A small air-driven shuttle is stopped at each end of its travel by a shock absorber with an M12 x 1 body, and this part holds the absorber with its axis 17 mm above a 6 mm thick aluminium strip. Two M4 threads in the strip, 16 mm apart across the travel and centred under the axis, are there to hold it; the shuttle's underside passes 33 mm above the strip, and a bearing block passes 15 mm to one side of the axis. The stop takes 220 N along the axis and must shift by at least 8 mm when the machine is set up. Forty a year are needed.

An angle is enough: a foot 36 long and 6.5 thick, and an upright 8 thick and 28 high. I mill it from 6061. At 26 wide it leaves 2 to the passing bearing block, and 5 remain above it under the shuttle.

The absorber screws straight into the upright, which gives eight turns of M12 x 1 and a fine adjustment. For the coarse one the foot has two slots, 15 long and 4.5 wide, which let the bracket move 10.5.

The load bends the upright where it meets the foot: 220 x 10.5 = 2,310 N mm on a section of 26 x 8, or 8 MPa. The slots hold by friction alone. Two M4 screws at about 2.5 kN each and a friction of 0.2 give 1,000 N against 220. With M4 x 12 screws the foot leaves 5.5 of thread in the strip.

The model, in FreeCAD:

```python
"""Stop bracket."""

import FreeCAD as App
import Part
from FreeCAD import Vector

PX = Vector(1, 0, 0)
PY = Vector(0, 1, 0)
CLEAR = {2: 2.4, 2.5: 2.9, 3: 3.4, 4: 4.5, 5: 5.5, 6: 6.6, 8: 9, 12: 13.5}
STOP_SIZE = (36, 26, 28)
STOP_AXIS = 17
STOP_SCREWS = (16, 16)
STOP_FOOT_T = 6.5
ABSORBER_D = 12


def span(width, middle=0):
    return middle - width / 2, middle + width / 2


def across(points, y):
    """An x-z sketch, from one y to another."""
    corners = [Vector(px, y[0], pz) for px, pz in points]
    face = Part.Face(Part.makePolygon(corners + corners[:1]))
    return face.extrude(PY * (y[1] - y[0]))


def slot(x, y, overall, d, depth):
    r = d / 2
    x0, x1 = span(overall - d, x)
    a, b = Vector(x0, y - r, 0), Vector(x1, y - r, 0)
    c, e = Vector(x1, y + r, 0), Vector(x0, y + r, 0)
    wire = Part.Wire([
        Part.LineSegment(a, b).toShape(),
        Part.Arc(b, Vector(x1 + r, y, 0), c).toShape(),
        Part.LineSegment(c, e).toShape(),
        Part.Arc(e, Vector(x0 - r, y, 0), a).toShape(),
    ])
    return Part.Face(wire).extrude(Vector(0, 0, depth))


length, width, height = STOP_SIZE
bracket = across([(0, 0), (length, 0), (length, STOP_FOOT_T), (8, STOP_FOOT_T), (8, height), (0, height)], span(width))
for y in span(STOP_SCREWS[1]):
    bracket = bracket.cut(slot(STOP_SCREWS[0] + 4, y, 15, CLEAR[4], STOP_FOOT_T))
bracket = bracket.cut(Part.makeCylinder(ABSORBER_D / 2, 8, Vector(0, 0, STOP_AXIS), PX))  # M12 x 1

result = bracket.removeSplitter()
Part.show(result)
```
